- The soft seat of a small check valve, through which a wafer pod is purged and breathes.
- Datum: the floor of the valve's body, and the valve's axis.
- Body: plastic, with an 8 mm hole in the floor. The bore is 11.4 mm at the floor and 11.5 mm at 1 mm above it. The seat must stay in by itself and let nothing pass round its outside.
- Poppet: a hard disc with a flat sealing face from 7.6 to 9.6 mm across, which should come to rest 1.6 mm above the floor. Inside that, a tapered nose reaches 0.8 mm lower.
- A spring shuts the poppet with only 0.0187 N.
- The valve stays shut at 100 Pa, for a leak test, and opens below 480 Pa, so that suction does not hold the pod's door.
- Nitrogen or clean dry air; traces of HF and chlorine; 20 to 25 °C; washing at 60 °C.
- 120,000 a year.

With 0.0187 N of spring force, the sealed area sets the opening pressure. I put the seal line at 8.6 mm across, in the middle of the poppet's flat face. That encloses 58 mm², and 0.0187/58 mm² is 320 Pa, between the 100 and 480 Pa allowed.

So small a force seals only on a narrow line. The ring therefore carries a lip 0.6 mm high with a crest 0.3 mm wide, which sees 0.0187/(π x 8.6 x 0.3) = 2.3 kPa. On a flat ring the poppet would rest on 22 mm², and the contact pressure would drop to 0.85 kPa.

Below the lip the ring is 1.0 mm thick, with an 8 mm hole that leaves the body's opening free. It is 11.7 mm across, so the bore squeezes it by 0.1 to 0.15 mm a side; that holds it and seals its outside.

FKM is soft enough to follow the poppet and resists the acid traces. It is compression moulded, with the parting at the flat back, so no flash forms on the lip.

The part in FreeCAD (millimetres):

```python
"""Valve seat. A rubber ring in the body's floor, with a narrow lip for the poppet.
z = 0 is the body's underside; the floor on which the ring lies is 1.5 mm above it, at VALVE_T."""

import FreeCAD as App
import Part
from FreeCAD import Vector

VALVE_BORE = 12.2
VALVE_SEAT = 8
VALVE_T = 1.5
POPPET_Z = 3.1


def turned(*corners):
    """A solid of revolution about z through corners (radius, z)."""
    points = [Vector(radius, 0, z) for radius, z in corners]
    face = Part.Face(Part.makePolygon(points + points[:1]))
    return Part.makeSolid(face.revolve(Vector(0, 0, 0), Vector(0, 0, 1), 360))


r, out, top = VALVE_SEAT / 2, VALVE_BORE / 2 - 0.25, POPPET_Z - 0.6

result = turned((r, VALVE_T), (out, VALVE_T), (out, top), (r + 0.8, top), (r + 0.45, POPPET_Z), (r + 0.15, POPPET_Z), (r, top))
Part.show(result)
```
